A restaurant delivery robot rolls on casters that are taller than the space under its floor plate. This part carries one rear caster above a hole in that plate.

Datum: the caster's swivel axis, at the plate's upper face.

- The caster's top plate is 60 × 60 mm, with four 5.5 mm holes on a 44 mm square. It must seat 75 mm above the datum, facing down.
- The floor plate has a 122 mm hole round the axis, and four 5.5 mm holes on 158 × 36 mm.
- The wheel is 75 mm across and 25 mm wide, trails by 20 mm and swivels all round.
- The caster must be changeable from below.
- Load: 700 N upward, the caster's rating, and 140 N level in any direction.
- Room on the plate: 180 × 68 mm.
- Indoors, with wet floors below.
- 600 a year.

The caster must hang 75 mm above the plate and still swing freely, so I bridge over it with a hat section, laser-cut and bent four times from 3.42 mm S235. The swivelling wheel sweeps a radius of 59 mm. An inside span of 124 mm leaves about 3 mm at each leg.

The strip is 64 mm wide, 2 mm past the caster's plate on each side. As the wheel trails by 20 mm, the nearer leg takes up to 700 × 83.7 / 127.4 = 460 N. With the top taken as simply supported, the moment at the screw row is 460 × 41.7 = 19,200 N mm. The section through the holes has 100 mm³, which gives 192 MPa against 235. The level force adds about 6,400 N mm, and the stiff corners take off about as much.

The four caster holes are 6.4 mm, for clinch nuts pressed in from above, so the caster comes off from below with nobody holding a nut. The feet reach 172 mm overall and take the plate's 158 × 36 mm pattern. Zinc plating guards against damp.

CAD program (build123d, mm):

```python
"""Caster bridge."""

from build123d import *

THICK = 3.42
CLEAR = {3: 3.4, 4: 4.5, 5: 5.5, 6: 6.6, 8: 9}  # clearance holes by screw
CLINCH = {3: (4.2, 6.3, 1.5), 5: (6.4, 8.7, 2)}  # clinch nuts by screw: hole, body, height
SKIRT_Z = 25
CASTER_H = 100
CASTER_PLATE, CASTER_SCREWS = (60, 60, 3), 44
BRIDGE_SPAN = 124
BRIDGE_L = 172
BRIDGE_SCREWS = (158, 36)


def rounded_polygon(corners, radii):
    with BuildSketch() as sketch:
        with BuildLine():
            Polyline(*corners, close=True)
        make_face()
        for corner, radius in zip(corners, radii):
            if radius:
                fillet(sketch.vertices().sort_by_distance((*corner, 0))[0], radius)
    face = sketch.face()
    return face if face.normal_at().Z > 0 else -face


def bent(path, t, r):
    """Section of a sheet t thick that lies left of the path, with inside radius r."""
    points = [Vector(p) for p in path]
    lefts = [Vector(0, 0, 1).cross(b - a).normalized() for a, b in zip(points, points[1:])]
    pairs = list(zip([lefts[0], *lefts], [*lefts, lefts[-1]]))
    other = [p + (a + b) * (t / (1 + a.dot(b))) for p, (a, b) in zip(points, pairs)]
    turns = [a.cross(b).Z for a, b in pairs[1:-1]]
    near, far = [r + t * (turn > 0) for turn in turns], [r + t * (turn < 0) for turn in turns]
    return rounded_polygon([(p.X, p.Y) for p in points + other[::-1]], [0, *near, 0, 0, *far[::-1], 0])


def hat(span, height, overall, t, r):
    """Hat section: inside span and height, width over its feet."""
    return bent([(-overall / 2, 0), (-span / 2, 0), (-span / 2, height), (span / 2, height), (span / 2, 0), (overall / 2, 0)], t, r)


def grid(pattern, x=0, y=0):
    """The four corners of a screw pattern about a middle."""
    return [(x + i * pattern[0] / 2, y + j * pattern[1] / 2) for i in (1, -1) for j in (1, -1)]


height = CASTER_H - SKIRT_Z
with BuildPart() as bridge:
    extrude(Plane.XZ * hat(BRIDGE_SPAN, height, BRIDGE_L, THICK, 3.5), CASTER_PLATE[1] / 2 + 2, both=True)
    for d, pattern in ((CLEAR[5], BRIDGE_SCREWS), (CLINCH[5][0], (CASTER_SCREWS, CASTER_SCREWS))):
        with Locations(*grid(pattern)):
            Hole(d / 2)

result = bridge.part
```
